Stranded conductors are clamped to a flat, tinned copper pad, 32 mm wide with 14.3 mm holes, by two M10 bolts 44.45 mm apart along the conductors. Design the lower half, which sits on the pad and passes up to 630 A into it. It holds two conductors of 15.8 mm, one on each side of the bolts, or a single one of up to 20.3 mm on one side. The upper half has two fingers on each side, 14 mm wide and centred 15.5 mm either way from the middle, which hang down from 24.5 mm outside the bolt line and must be free to tilt. Empty, it rests 11 mm above the pad. Each bolt pulls 12.5 kN. It works outdoors, and 6,000 are needed a year.

The conductors need two troughs with the bolts between them. Gravity die casting forms these directly, and at 6,000 a year a simple die is worth having. A356 casts well, carries current and matches aluminium strands, and the pad's tin guards it against corrosion by the copper.

The body is 77 mm long. Each groove has its floor 5 mm above the pad, and a central ridge rises to 11 mm, where the upper half rests when empty. The outer walls rise to 17 mm and keep strands in.

Two notches on each side, 17 mm wide, receive the 14 mm fingers with 1.5 mm to spare on each flank. They are cut in to 18.5 mm from the bolt line, which leaves the upper half room to tilt.

The underside is flat across the pad's whole width. Both bolts together press it with about 25,000 / 2,140 mm² = 12 MPa, for a sound electrical joint. The 11 mm bolt holes are cored. They, the notches and the ends have 2° of draft, and the long sides lean out by 20°.

CAD program (FreeCAD, mm):

```python
"""Clamp body."""

import math

import FreeCAD as App
import Part
from FreeCAD import Vector

M10_HOLE = 11
PAD_PITCH = 44.45
CLAMP_L, CLAMP_H, CLAMP_DRAFT, LEDGE_H = 77, 28.5, 2, 11
FINGER_PITCH = 31
FINGER_GAP = 17
BODY_ROOT = 18.5
BODY_SECTION = [(25, 0, 9), (30.5, 15, 2), (26.5, 18, 1.2), (24.5, 5, 9), (10.5, 5, 6), (5.5, LEDGE_H, 2)]


def rounded(corners):
    """A face through corners (x, y) or (x, y, radius)."""
    points = [Vector(corner[0], corner[1], 0) for corner in corners]
    bends = []
    for i, (x, y, *radius) in enumerate(corners):
        point = points[i]
        if radius:
            back = (points[i - 1] - point).normalize()
            ahead = (points[(i + 1) % len(points)] - point).normalize()
            half_angle = back.getAngle(ahead) / 2
            setback = radius[0] / math.tan(half_angle)
            depth = radius[0] / math.sin(half_angle) - radius[0]
            middle = point + (back + ahead).normalize() * depth
            bends.append((point + back * setback, middle, point + ahead * setback))
        else:
            bends.append((point,))
    edges = []
    for bend, following in zip(bends, bends[1:] + bends[:1]):
        if len(bend) == 3:
            edges.append(Part.Arc(*bend).toShape())
        edges.append(Part.LineSegment(bend[-1], following[0]).toShape())
    return Part.Face(Part.Wire(edges))


def mirrored(half):
    """The corners of one half, and their mirror images."""
    return half + [(-x, *rest) for x, *rest in reversed(half)]


def clamp_half(section, notches, root, floor):
    """A grooved casting with notches at both sides for the other half's fingers."""
    height = CLAMP_H - floor + 1
    draft = height * math.tan(math.radians(CLAMP_DRAFT))

    # Block with drafted ends
    x, y = CLAMP_L / 2, CLAMP_L / 2
    end_profile = Part.makePolygon([
        Vector(-x, -y, floor),
        Vector(x, -y, floor),
        Vector(x - draft, -y, floor + height),
        Vector(-x + draft, -y, floor + height),
        Vector(-x, -y, floor),
    ])
    block = Part.Face(end_profile).extrude(Vector(0, CLAMP_L, 0))

    # Section drawn in YZ, running along X
    profile = rounded(mirrored(section)).rotated(Vector(0, 0, 0), Vector(1, 1, 1), 120)
    bar = profile.translated(Vector(-CLAMP_L, 0, 0)).extrude(Vector(2 * CLAMP_L, 0, 0))
    half = block.common(bar)

    # Notches widen upwards with the draft
    outlines = []
    for z, grow in ((floor, 0), (floor + height, draft)):
        w = FINGER_GAP / 2 + grow
        outline = rounded([
            (-w, root - grow, 2 + grow),
            (w, root - grow, 2 + grow),
            (w, CLAMP_L),
            (-w, CLAMP_L),
        ])
        outlines.append(outline.OuterWire.translated(Vector(0, 0, z)))
    notch = Part.makeLoft(outlines, True, True)
    cutters = []
    for i in range(notches):
        placed = notch.translated(Vector((i - (notches - 1) / 2) * FINGER_PITCH, 0, 0))
        cutters += [placed, placed.rotated(Vector(0, 0, 0), Vector(0, 0, 1), 180)]
    return half.cut(cutters)


body = clamp_half(BODY_SECTION, 2, BODY_ROOT, 0)
top_radius = M10_HOLE / 2 + CLAMP_H * math.tan(math.radians(CLAMP_DRAFT))
for x in (-PAD_PITCH / 2, PAD_PITCH / 2):
    body = body.cut(Part.makeCone(M10_HOLE / 2, top_radius, CLAMP_H, Vector(x, 0, 0)))

result = body.removeSplitter()
Part.show(result)
```
